Under the elbow of a robot's outer arm, the hirer connects air and signals for the tool. Origin: the elbow axis, seen in plan, in mm.

- To carry: three M12 air unions (nuts 14 across flats), a Ø16 ten-pole socket with M3 screws on 17 × 17, a Ø12 lamp, a Ø12 brake release button and an M4 earth stud.
- Lines arrive from above through three ducts that end 1 above the panel. The main one narrows from radius 20.5 at x −28 to 13.3 at x 30; two of Ø18 stand at (14, ±36). Rear ends of the fittings must enter them.
- The panel lies inside a plastic cover, on its 2.5 thick floor, behind a Ø94 window. Screws come from below through four Ø3.4 holes on Ø102 at 45°.
- The cover's walls leave Ø116.
- Hoses are tugged in use.
- 600 a year.

The ducts decide where things go. The socket sits at (26, 0) in the narrow end of the main duct. The unions take the middle and the wide end, at (0, 0) and (−26, ±10.5), with the earth stud behind them at (−41, 0). Lamp and button go under the side ducts. The closest unions are 21 mm apart, which leaves about 5 mm between the corners of their nuts.

The panel is a Ø112 mm disc of 3 mm DC01, laser-cut, tapped and painted. On its inner face a Ø10 mm seat round the earth stud's hole is masked and stays bare, because paint under the lug would cut the panel off from earth. It overlaps the window by 9 mm all round, so a tug on a hose pulls steel against the cover's floor and not on the small screws alone.

Three millimetres give M3 six turns of thread. The cover's screws and the socket's therefore need no nuts inside, where nobody could hold them. Holes for unions, socket, lamp and button are 0.3 mm over size.

The part in CadQuery (millimetres):

```python
"""User panel."""

import math
import cadquery as cq

THREAD = {3: (0.5, 2.5, 3.4), 4: (0.7, 3.3, 4.5), 5: (0.8, 4.2, 5.5), 6: (1, 5, 6.6), 8: (1.25, 6.8, 9), 10: (1.5, 8.5, 11)}  # pitch, tap drill, clearance hole
PANEL_T = 3


def circle_of(pcd, count, start=0):
    """Places on a bolt circle."""
    turns = [math.radians(start + 360 * k / count) for k in range(count)]
    return [(pcd / 2 * math.cos(t), pcd / 2 * math.sin(t)) for t in turns]


def corners(dx, dy, x=0, y=0):
    """The four places of a dx by dy pattern about (x, y)."""
    return [(x + i * dx / 2, y + j * dy / 2) for i, j in ((-1, -1), (1, -1), (1, 1), (-1, 1))]


def paired(*places):
    """Each place and its mirror image across the arm's middle."""
    return [(x, side * y) for x, y in places for side in (-1, 1)]


def shifted(places, x, y=0):
    return [(u + x, v + y) for u, v in places]


UNION_D = 12
USER_D = 16
USER_SCREWS = corners(17, 17)
USER_PANEL_D = 112
USER_PANEL_SCREWS = circle_of(102, 4, 45)
ARM2_UNIONS, ARM2_SOCKET = [(0, 0), *paired((-26, 10.5))], (26, 0)
BUTTON_PLACES = paired((14, 36))
BUTTON_D = 12
PANEL_EARTH = (-41, 0)


def clear(m):
    return THREAD[m][2]


def panel_hole(d):
    return d + 0.3


result = (
    cq.Workplane("XY")
    .circle(USER_PANEL_D / 2)
    .extrude(PANEL_T)
    .faces(">Z")
    .workplane(origin=(0, 0, 0))
    .pushPoints(ARM2_UNIONS)
    .hole(panel_hole(UNION_D))
    .pushPoints([ARM2_SOCKET])
    .hole(panel_hole(USER_D))
    .pushPoints(BUTTON_PLACES)
    .hole(panel_hole(BUTTON_D))
    .pushPoints([PANEL_EARTH])
    .hole(clear(4))
    .pushPoints(USER_PANEL_SCREWS + shifted(USER_SCREWS, *ARM2_SOCKET))
    .hole(3)
)
```
